Above each doorway of an air shower, a cover hides the door drive and carries the sensor that sees people coming. Heights are from the top face of the lintel on which it stands.

- Space between the door posts: 800 mm. The top rail's underside is at 165 mm, and a lip seal hanging from it must rest on the cover, 3 to 15 mm behind the front.
- Held from below by two M5 screws, 300 mm either side of the middle and 14 mm behind the front. No fastener of its own may show on the front.
- Sensor, 0.2 kg, on the front: cable bush 10 mm across at height 37; two M4 screws from behind, 140 mm apart, at height 45.
- A belt guard and moving parts begin 40 mm behind the front.
- It comes off forward for service, and is wiped with 70 % isopropanol.
- 400 a year.

Since nothing may show in front, the fixing goes into the cover's lower edge. That calls for a tray: a face of 799 × 159.5 mm with four walls folded back 25 mm. Two M5 clinch nuts sit in the lower wall, over the screws from below.

The same 25 mm gives the lip seal a surface to lie on along the top, and leaves 15 mm to the belt guard. The face is 0.5 mm short of each post and 5.5 mm short of the rail, so the cover can be drawn straight forward once two screws are out.

I use 1.2 mm 304 stainless, laser cut, folded and polished. With its walls the tray weighs about 1.6 kg, easy to hold overhead. An 11 mm hole passes the sensor's bush, and two 4.5 mm holes its screws.

CAD program (FreeCAD, mm):

```python
"""Header cover. Stands between lintel and top rail, and comes out forward once its two screws under the lintel are out.

Drawn lying on its front, which is z = 0. The origin is the middle of the front, and y points up the doorway:
the lintel's top face is at y = -79.75. The heights named _Z count from the floor, where that face is at 2125.
"""

import math

import FreeCAD as App
import Part
from FreeCAD import Vector

DEPTH = 1200
BODY_H = 2250
LEG_H = 90
DOORWAY_W, DOORWAY_H = 800, 1950
TUBE = 50
SKIN = 1.2
FACE_Y = -DEPTH / 2
BASE_Z, ROOF_Z = LEG_H + TUBE, LEG_H + BODY_H
CEILING_Z = BASE_Z + DOORWAY_H
EAVES_Z = ROOF_Z - TUBE
CORNER_GAP = 0.2  # between the walls of a folded pan
LINTEL_H = 35
EAVES_GAP = 5  # the door posts stand so far short of the top rail, and the cover HEADER_PLAY more; a lip seal closes the gap
HEADER_PLAY, HEADER_RIM, HEADER_FIX_X = 0.5, 25, 300
HEADER_H = EAVES_Z - EAVES_GAP - CEILING_Z - LINTEL_H - HEADER_PLAY
RADAR_Z = 2162
RADAR_BUSH_D = 10
RADAR_SCREW_UP = 8
CLEAR = {3: 3.2, 3.5: 4, 4: 4.5, 4.8: 5.5, 5: 5.5, 6: 6.6, 8: 8.2}
CLINCH = {5: (6.4, 8.7, 2), 6: (8.7, 11, 4)}  # shank, body, height
HEADER_FIX_Y = FACE_Y + 14
RADAR_PITCH = 140
UP = Vector(0, 0, 1)
DOWN = Vector(0, 0, -1)
BOTH = (1, -1)


def at(x, y, z):
    """A place in the doorway, seen from the cover: its back is up, and its y is the doorway's z."""
    return Vector(-x, z - (CEILING_Z + LINTEL_H + HEADER_H / 2), y - FACE_Y)


RADAR = at(0, FACE_Y, RADAR_Z)
HEADER_NUTS = [at(s * HEADER_FIX_X, HEADER_FIX_Y, CEILING_Z + LINTEL_H + SKIN) for s in BOTH]
RADAR_SCREWS = [at(s * RADAR_PITCH / 2, FACE_Y + SKIN, RADAR_Z + RADAR_SCREW_UP) for s in BOTH]


def channel(t, w, h, length):
    """Sheet on z = 0 with two walls folded up, along y. The inside radius of the folds is t."""
    outer, inner = w / 2, w / 2 - t
    bend = 2 * t  # outside radius
    flat = w / 2 - bend
    y = -length / 2

    def line(x1, z1, x2, z2):
        return Part.LineSegment(Vector(x1, y, z1), Vector(x2, y, z2)).toShape()

    def fold(side, r):
        d = r * math.sqrt(0.5)
        return Part.Arc(
            Vector(side * flat, y, bend - r),
            Vector(side * (flat + d), y, bend - d),
            Vector(side * (flat + r), y, bend),
        ).toShape()

    section = Part.Wire([
        line(-outer, h, -outer, bend),
        fold(-1, bend),
        line(-flat, 0, flat, 0),
        fold(1, bend),
        line(outer, bend, outer, h),
        line(outer, h, inner, h),
        line(inner, h, inner, bend),
        fold(1, t),
        line(flat, t, -flat, t),
        fold(-1, t),
        line(-inner, bend, -inner, h),
        line(-inner, h, -outer, h),
    ])
    return Part.Face(section).extrude(Vector(0, length, 0))


def holes(spots, d, way, depth=8):
    """Drills for the fasteners at spots, whose heads look along way."""
    return [Part.makeCylinder(d / 2, depth + 2, s + way * 2, way * -1) for s in spots]


def pan(w, l, h, t):
    """Sheet on z = 0 with four walls folded up, and a relief in each corner."""
    relief = t + 1.5 * t
    pieces = []
    for across, along, turn in ((w, l, 0), (l, w, 90)):
        wall = along - 2 * (t + CORNER_GAP)
        parts = [channel(t, across, h, along - 2 * relief)]
        for s in BOTH:
            corner = Vector(s * (across - t) / 2 - t / 2, -wall / 2, relief)
            parts.append(Part.makeBox(t, wall, h - relief, corner))
        pieces += [p.rotated(Vector(0, 0, 0), UP, turn) for p in parts]
    return pieces[0].multiFuse(pieces[1:]).removeSplitter()


header = pan(DOORWAY_W - 1, HEADER_H, HEADER_RIM, SKIN)
header = header.cut(
    holes(HEADER_NUTS, CLINCH[5][0], Vector(0, 1, 0))
    + holes(RADAR_SCREWS, CLEAR[4], UP)
    + holes([RADAR], RADAR_BUSH_D + 1, DOWN)
)

result = header
Part.show(result)
```
